- Holds a truck trailer's kingpin in a coupling plate; the kingpin turns it shut on arrival and open on leaving.
- Datum: kingpin axis, x right, y forward, depths below the plate's face. Neck 50.8 mm, from 35 to 70 mm deep, R3 fillet at each end.
- Turns on a 37.75 mm journal at (64.9, 27.9), between lands 34 and 69 mm deep.
- Shut, a sliding lock backs it with a face at y = −66.2, from x = −28 leftward. A second lock face stands at y = −16.8.
- Open by at least 55°, it must keep the lock 42 to 49 mm out to the left. The lock's end face, x = −36.8 when home, is there to push on.
- Ribs at y = 80 and −92. The front one has a window from x = −80 to 24. The rear one ends at x = −37.5; from there to x = 202 the room runs back to y = −138.
- A spring anchored at (272, 64) opens it: 95 N at 249 mm.
- Pull 667 kN rearward. Grease, grit and water.
- 4,000 a year.

The pull bends the leg behind the neck, so that leg gets the depth: 45 mm at the kingpin's axis with the draft taken off, 33 mm thick. If the lock's flat at y = −66 ran on past the kingpin, only 40.4 mm would be left there. As a beam the leg would then see about 1,450 MPa at 667 kN, 10% above its yield of about 1,320, and would take a set. So the flat ends at x = −15, and an R20 curve leads from it to a back that is 6 mm deeper behind the kingpin. That brings the stress down to about 1,170 MPa. The lock bears only from x = −28 leftward and its tip ends at x = −10, clear of the curve, so it keeps its face at y = −66.2 and its full thickness. The steel is 42CrMo4, drop forged with 5° draft, milled on the working faces and hardened to 46 HRC.

The mouth is 51.2 mm wide, 0.2 mm a side over the neck. The neck is straight for only 29 mm, so both edges of the mouth are chamfered 2.5 mm; otherwise the 33 mm wall would foul the fillets.

The horn is an arc of 150 mm radius about the pivot. An arc centred there holds the lock at nearly the same place however far the jaw is open. Shut, it passes through the window in the front rib. A heel on the right meets that rib after 67° and stops the swing.

The spring's eye sits at (66, −76), which gives the spring an arm of about 86 mm, or 8 N m.

The part in FreeCAD (millimetres):

```python
"""Jaw. The origin is on the kingpin's axis at the middle of the jaw's thickness, 51.5 below the plate's face; z points up."""

from math import cos, radians, sin, tan

import FreeCAD as App
import Part
from FreeCAD import Vector

MOUTH_R = 25.6
MOUTH_CHAMFER = 2.5  # clears the neck's two fillets
JAW_T = 33
EYE_R = 9
EYE_T = 8
EYE_D = 5
PIN = (67, 30)
JAW_BORE = 38
ECCENTRIC, ECCENTRIC_AT = 3, 225  # the jaw pin's journal stands 3 off the pin's own axis; turning the pin clockwise by three 45 degree steps, to take up wear, moves the pivot 5.1 forward, and the kingpin's seat 3
FORGE_DRAFT = 5
FORGE_R = 3
STOCK = 2.5
PIVOT = (PIN[0] + ECCENTRIC * cos(radians(ECCENTRIC_AT)), PIN[1] + ECCENTRIC * sin(radians(ECCENTRIC_AT)))
HORN_R, HORN = 150, (119, 173)  # an arc about the pivot between these angles, which keeps the lock out while the jaw is open
HEEL = (127.7, 19.2, 8)
MOUTH = [(0, 0), (-24, 8), (-110, 8)]
LOCK_FACE = -66
SEAT_X, SEAT_R, JAW_EYE = (5, -84), 20, (66, -76)  # the flat curves out before the kingpin's axis, where the pull bends the leg most
JAW_FRONT = [(3, 147, 7), (-30, 118, 30), (-32, 72, 18), (88, 65, 35), HEEL, (92, -40, 20), (66, -60, 8)]
JAW_REAR = [(24, -74, 30), (-56, LOCK_FACE - STOCK, 7), (-69, -14, 8), (-66, 29)]  # its first corner deepens the leg behind the kingpin; its last flares the mouth, where the kingpin strikes


def polar(centre, r, angle):
    return centre[0] + r * cos(radians(angle)), centre[1] + r * sin(radians(angle))


def wire(curves):
    return Part.Wire([curve.toShape() for curve in curves])


def shape(points):
    """An open outline; a third number is the radius of that corner."""
    curves = []
    here = Vector(*points[0][:2])
    for before, point, after in zip(points, points[1:], points[2:]):
        corner = Vector(*point[:2])
        if len(point) < 3:
            curves.append(Part.LineSegment(here, corner))
            here = corner
            continue
        r = point[2]
        a = (Vector(*before[:2]) - corner).normalize()
        b = (Vector(*after[:2]) - corner).normalize()
        half = a.getAngle(b) / 2
        start = corner + a * (r / tan(half))
        middle = corner + (a + b).normalize() * (r / sin(half) - r)
        end = corner + b * (r / tan(half))
        curves += [Part.LineSegment(here, start), Part.Arc(start, middle, end)]
        here = end
    curves.append(Part.LineSegment(here, Vector(*points[-1][:2])))
    return curves


def forged(outline, height):
    """A forging, drafted from the parting to this height on both sides."""
    top = outline.makeOffset2D(-height * tan(radians(FORGE_DRAFT))).translated(Vector(0, 0, height))
    half = Part.makeLoft([outline, top], True, True)
    top_face = max(half.Faces, key=lambda face: face.CenterOfMass.z)
    half = half.makeFillet(FORGE_R, top_face.Edges)
    return half.fuse(half.mirror(Vector(0, 0, 0), Vector(0, 0, 1)))


def mouth(r, z=0):
    """A slot of this radius along the mouth's line, round at the kingpin and square at the open end."""
    seat, bend, end = (Vector(x, y, z) for x, y in MOUTH)
    back = (seat - bend).normalize() * r
    side = Vector(-back.y, back.x, 0)
    up = Vector(0, r, 0)
    outer = bend + (side + up).normalize() * r
    inner = bend - (side + up) * (r * r / (r * r + side.dot(up)))
    return wire(
        [
            Part.Arc(seat - side, seat + back, seat + side),
            Part.LineSegment(seat + side, bend + side),
            Part.Arc(bend + side, outer, bend + up),
            Part.LineSegment(bend + up, end + up),
            Part.LineSegment(end + up, end - up),
            Part.LineSegment(end - up, inner),
            Part.LineSegment(inner, seat - side),
        ]
    )


def through(outline):
    """A cutter that passes the jaw on both sides."""
    return Part.Face(outline).translated(Vector(0, 0, -JAW_T)).extrude(Vector(0, 0, 2 * JAW_T))


def jaw_seat():
    """The cut that makes the flat on which the lock bears."""
    start = (-100, LOCK_FACE - 30)
    return wire(
        shape([start, (SEAT_X[0], LOCK_FACE - 30), (SEAT_X[0], LOCK_FACE, SEAT_R), (-100, LOCK_FACE), start])
    )


def jaw_forging():
    tip, corner = (polar(PIVOT, HORN_R, a) for a in HORN)
    horn = Part.Arc(Vector(*corner), Vector(*polar(PIVOT, HORN_R, sum(HORN) / 2)), Vector(*tip))
    outline = wire(shape([tip, *JAW_FRONT, *JAW_REAR, corner]) + [horn])
    blank = Part.Face(outline).cut(Part.Face(mouth(MOUTH_R - STOCK)))
    plan = blank.Faces[0].OuterWire
    for amount in (-6, 12, -6):
        plan = plan.makeOffset2D(amount)

    near = Vector(*JAW_EYE)
    far = near + Vector(-16, 20, 0)
    along = (near - far).normalize() * EYE_R
    side = Vector(-along.y, along.x, 0)
    eye = wire(
        [
            Part.LineSegment(far + side, near + side),
            Part.Arc(near + side, near + along, near - side),
            Part.LineSegment(near - side, far - side),
            Part.Arc(far - side, far - along, far + side),
        ]
    )
    return forged(plan, JAW_T / 2).fuse(forged(eye, EYE_T / 2))


chamfer = Part.makeLoft(
    [mouth(MOUTH_R + MOUTH_CHAMFER, -JAW_T / 2), mouth(MOUTH_R, MOUTH_CHAMFER - JAW_T / 2)], True, True
)

result = (
    jaw_forging()
    .cut(through(mouth(MOUTH_R)))
    .cut(Part.makeCylinder(JAW_BORE / 2, 2 * JAW_T, Vector(*PIVOT, -JAW_T)))
    .cut(Part.makeCylinder(EYE_D / 2, 2 * JAW_T, Vector(*JAW_EYE, -JAW_T)))
    .cut(through(jaw_seat()))
    .cut(chamfer)
    .cut(chamfer.mirror(Vector(0, 0, 0), Vector(0, 0, 1)))
    .removeSplitter()
)
Part.show(result)
```
